- Centres a transformer's low-voltage coil on its core limb, and backs the coil's flat sides when a short circuit drives them inward.
- Datum: limb axis. The coil's bore is flat at 82 mm to each side, from 27 mm in front of the axis to 35 mm behind it.
- Four bands round the limb, each 30 mm high on a 160 mm pitch, present faces at 70.8 mm.
- Two pieces go on each side, centred 17 mm in front of and behind the axis. They enter from above.
- The coil is 600 mm high, its conductor 560.
- Load at 18 kA peak: 30 turns give 1.2 T in the gap, or 0.58 MPa. On a flat 62 mm wide, each piece takes about 18 N per mm of height.
- Cooling air must rise between the pieces.
- Up to about 140 °C; no closed metal loops.
- 3,600 needed yearly.

Between band and bore there are 82 − 70.8 = 11.2 mm, and that is the strip's thickness. Real coils and bands vary, so each strip is dressed to a tight fit when it goes in.

It bears on the bands only, with 130 mm clear between them. Taken as single spans, 18 × 130² / 8 = 38 N m bends a section of 16 × 11.2 mm, which gives about 114 MPa. Pultruded glass profile suits this, because its fibres run along the strip. The stress is an estimate, and the strip's strength when hot is still to be tested.

The 600 mm length backs the coil over its whole height. At 16 mm wide, both strips lie fully on the bore's flat part and leave an 18 mm chimney between them.

The section is constant, so the strip is simply sawn to length from profile. The profile must be thicker than the 11.2 mm drawn, because dressing only takes material off: 16 × 12 mm leaves 0.8 mm in hand for wider gaps.

CAD program (CadQuery, mm):

```python
"""Core wedge. Centres the LV coil on the limb's bands and backs its flat sides, which a short circuit drives inward.
The origin is the middle of the strip's lower end, not the limb axis; x runs through the strip's thickness and z up its length."""

import cadquery as cq

STEPS = ((140, 47), (130, 59), (120, 67), (105, 76), (90, 83), (75, 87), (60, 90))
CORE_W = STEPS[0][0]
BAND_T = 0.8
COIL_H = 600
FORMER_T = 1
LV_IN = 83
WEDGE_W = 16
WEDGE_T = LV_IN - FORMER_T - CORE_W / 2 - BAND_T
length = WEDGE_T
width = WEDGE_W
thickness = COIL_H

result = cq.Workplane("XY").rect(length, width).extrude(thickness)
```
